A three-wheeled street sweeper has a welded steel chassis: a flat deck on two upright side plates. Behind the steering head it needs a cross wall under the deck.

- Datum: the middle of the deck's underside at the wall; x across, z up.
- The side plates' inner faces are at x = ±320 mm. The wall is joined to them and to the deck.
- Two 40 × 40 mm tubes run lengthwise against the deck's underside, centred at x = ±92 mm. They must pass through in one piece.
- The front tyre's side force twists the chassis by 580 N m about its long axis. The twist arrives through the deck along the two tubes, and must reach the side plates.
- The road is at z = −438 mm. Keep 200 mm above it free.
- Outdoor use, wet and gritty; 300 a year.

The wall works as a short beam on edge, so a flat plate is enough. I laser-cut it from 4 mm S235, weld it in and powder-coat it with the chassis.

It is 640 mm wide, to fill the space between the side plates, and 168 mm high, which leaves 270 mm over the road. Two notches, 41 mm wide and 40.5 mm deep, let the tubes through with 0.5 mm on each side and below, so that the tubes needn't be cut or forced.

The notches leave 127.5 mm of height. The twist puts 580 / 0.64 = 906 N on each side plate, and so 906 × 0.228 = 207 N m at a tube. That gives 19 N/mm², far below the steel's 235.

The part in build123d (millimetres):

```python
"""Front wall, drawn flat: x across, y up from the road, so that the deck's underside is at y = 438; its thickness is along z."""

import math
from functools import cache
from build123d import *

PLATE = 4
SIDE_X = 320
DECK_Z = 438
BEAM = 40
BEAM_X = 92
NOTCH_PLAY = 1                          # a notch is wider than its tube by this, and deeper by half of it
CUT = Mode.SUBTRACT
LEFT, RIGHT = 1, -1
SIDES = {LEFT: "left", RIGHT: "right"}


def sin(degrees):
    return math.sin(math.radians(degrees))


def tan(degrees):
    return math.tan(math.radians(degrees))


def outline(points):
    """A flat face through points (u, v) or (u, v, corner radius)."""
    ends = []
    for before, point, after in zip(points[-1:] + points[:-1], points, points[1:] + points[:1]):
        p, r = Vector(point[:2]), point[2] if len(point) > 2 else 0
        a, b = (Vector(before[:2]) - p).normalized(), (Vector(after[:2]) - p).normalized()
        half = a.get_angle(b) / 2
        ends.append([p + a * (r / tan(half)), p + (a + b).normalized() * (r / sin(half) - r), p + b * (r / tan(half))] if r else [p])
    edges = []
    for this, following in zip(ends, ends[1:] + ends[:1]):
        edges += [Edge.make_three_point_arc(*this)] if len(this) == 3 else []
        edges += [Edge.make_line(this[-1], following[0])] if (this[-1] - following[0]).length > 1e-6 else []
    face = Face(Wire(edges))
    return face if face.normal_at().Z > 0 else -face


@cache
def make_front_wall():
    with BuildPart() as wall:
        with BuildSketch():
            add(outline([(-SIDE_X, 270), (SIDE_X, 270), (SIDE_X, DECK_Z), (-SIDE_X, DECK_Z)]))
            with Locations([(s * BEAM_X, DECK_Z) for s in SIDES]):
                Rectangle(BEAM + NOTCH_PLAY, 2 * BEAM + NOTCH_PLAY, mode=CUT)
        extrude(amount=PLATE)
    return wall.part


result = make_front_wall()
```
